Lift cylinder, single-acting, for a pallet truck: please design its moving part. It pushes upward with up to 39.5 kN at 14 MPa; the relief valve opens at 16.

All heights are from the axis of the 22 mm pin at its top, with the cylinder lowered. The cylinder's floor is 226 below, the gland's underside 73 below and its top 31 below. The stroke must end on the gland after 118. The bore is 60. The gland's guide band and wiper take a 45 mm rod. The pin sits in two ears, 46 apart.

Seal: 60 x 50 x 9. Guide ring: 60 x 56.9 x 10. The rod comes out into warehouse dust at every lift. Yearly quantity: 300.

Rod and piston are turned from one bar of C45. A separate piston would need a thread, a lock and one more seal, to save little steel on a part 248 long.

The piston's length follows from the heights: 226 - 73 - 118 = 35. It is 59.6 in diameter, so only the guide ring and the seal touch the bore. The seal's groove, 50 in diameter and 9 wide, lies nearest the oil; the guide ring's, 56.9 by 10, lies above it.

The rod is ground to 44.92 and hard-chromed up to its running size. That gives the wiper a hard surface which dust does not score quickly. The pin's hole bears 39,500 / (22 x 43) = 42 MPa between its rounded mouths. Its lower edge is 12 below the axis, so in work it stays 19 above the gland and clear of the wiper. At assembly it does not: the gland can only go on over the rod's top, and its wiper then slides across the hole, where a sharp mouth can cut the lip. Both mouths therefore have a smooth radius of 1, cut before chroming. The rod runs on 22 past the axis, and its end has a centre for turning and grinding.

CAD program (FreeCAD, mm):

```python
"""Ram, lowered. z = 0 is the ground under the truck, z points up, and the axis of the pin at the top lies at z = 494."""

import math
import FreeCAD as App
import Part
from FreeCAD import Vector

PIN_D = 22
MOUTH_R = 1
CENTRE_DEPTH = 3
HEAD_PIN_Z = 494
BORE = 60
RAM_D = 45
PISTON_H = 35
GUIDE_GROOVE = 56.9
PISTON_LOW = 268
RAM_GROUND = RAM_D - 0.08


def turned(*corners):
    """Half the section of a round piece, (radius, z). It lies toward +y, so that the round faces' seams miss the pin's hole."""
    points = [Vector(0, radius, z) for radius, z in corners]
    return Part.Face(Part.makePolygon(points + points[:1]))


def centre_hole(end, inward):
    """The last corners of a section that is turned on a tailstock centre."""
    return (CENTRE_DEPTH * math.tan(math.pi / 6), end), (0, end + inward * CENTRE_DEPTH)


r, p, low, top = RAM_GROUND / 2, (BORE - 0.4) / 2, PISTON_LOW, HEAD_PIN_Z + 22
section = turned((0, low), (p - 0.5, low), (p, low + 0.5), (p, low + 5), (25, low + 5), (25, low + 14), (p, low + 14), (p, low + 20), (GUIDE_GROOVE / 2, low + 20), (GUIDE_GROOVE / 2, low + 30), (p, low + 30),
                 (p, low + PISTON_H - 0.5), (p - 0.5, low + PISTON_H), (r, low + PISTON_H), (r, top - 3), (r - 1, top), *centre_hole(top, -1))
ram = Part.makeSolid(section.revolve(Vector(0, 0, 0), Vector(0, 0, 1), 360).Shells[0])
ram = ram.cut(Part.makeCylinder(PIN_D / 2, BORE, Vector(-BORE / 2, 0, HEAD_PIN_Z), Vector(1, 0, 0)))

mouths = [edge for edge in ram.Edges if not isinstance(edge.Curve, Part.Line) and abs(edge.CenterOfMass.z - HEAD_PIN_Z) < PIN_D / 2 + MOUTH_R]
ram = ram.makeFillet(MOUTH_R, mouths)  # cut before chroming: the gland's wiper slides across them at assembly

result = ram
Part.show(result)
```
